Thumb pressure on this part frees a centrifuge rotor from its drive. It sits in the top of the rotor's handle and must be easy to spot, even with gloves on.

Measure upward from the top of the hub, where it stops after 6 mm of travel. The handle's bore is 25.5 mm up to a lip at 9 mm, then 22.2 mm up to the handle's top at 22 mm. The lip must keep the part in. A spring, 10 mm outside, stands on the hub and pushes the part up; in the rest position its upper end is at 16 mm. A 7 mm plunger hangs from the part on an M5 stud 8 mm long, its shoulder also at 16 mm. Allow for a 30 N push. The part is autoclaved at 121 °C with the rotor. Annual need: 3,000.

A round part with a flange and a pocket is a simple turned piece. I use 6061-T6 aluminium, anodised green so that it stands out and survives the autoclave.

The body is 22 mm across, with 0.1 mm of play a side in the handle. A 25 mm flange, 3 mm high, rests under the lip and starts 6 mm above the hub, so it also sets the travel.

The top stands 9 mm above the handle. Fully pressed, it is still 3 mm proud, so the thumb never has to follow it into the bore. Two shallow grooves run round the exposed part.

From below, a 12 mm pocket takes the spring, and its roof at 16 mm is the seat for both spring and plunger. The M5 thread above it is 9.5 mm deep, so the plunger's shoulder seats before its thread runs out.

CAD program (build123d, mm):

```python
"""Button. The top of the hub, from which the brief measures, is at z = 76 (SPIGOT_TOP); z points up."""

from build123d import *

SPIGOT_TOP = 76
BUTTON_TRAVEL = 6
HANDLE_LIP = 85
BUTTON_D, BUTTON_Z, BUTTON_POCKET = 22, (SPIGOT_TOP + BUTTON_TRAVEL, 107), 92


def turned(profile):
    """A solid of revolution about z, from (radius, height) corners; a third number rounds that corner."""
    with BuildPart() as part:
        with BuildSketch(Plane.XZ):
            add(rounded(profile))
        revolve(axis=Axis.Z)
    return part.part


def rounded(corners):
    """A polygon; a third number rounds that corner."""
    with BuildSketch() as outline:
        add(Face(Wire.make_polygon([c[:2] for c in corners])).located(Location()))
        for x, y, r in (c for c in corners if len(c) > 2):
            fillet(outline.vertices().sort_by_distance((x, y, 0))[0], r)
    face = outline.face()
    return face if face.normal_at().Z > 0 else -face


def holes(plane, places, d, depth, blind=False):
    """Cuts round holes to that depth on both sides of the plane, in the piece being built; a blind one ends in the drill's point."""
    tip = depth + 0.3 * d * blind
    hole = turned([(0, -tip), (d / 2, -depth), (d / 2, depth), (0, tip)])
    add([plane.location * Pos(*p) * hole for p in places], mode=Mode.SUBTRACT)


BUTTON_GROOVES = (100, 103)

(low, top), r = BUTTON_Z, BUTTON_D / 2
with BuildPart() as button:
    add(turned([(6, low), (r + 1.5, low), (r + 1.5, HANDLE_LIP), (r, HANDLE_LIP), (r, top - 1), (r - 1, top), (0, top), (0, BUTTON_POCKET), (6, BUTTON_POCKET)]))
    for z in BUTTON_GROOVES:
        add(turned([(r - 0.4, z), (r, z), (r, z + 1.1), (r - 0.4, z + 1.1)]), mode=Mode.SUBTRACT)
    holes(Plane.XY.offset(BUTTON_POCKET), [(0, 0)], 5, 9.5)
    holes(Plane.XY.offset(BUTTON_POCKET), [(0, 0)], 4.2, 12)

result = button.part
```
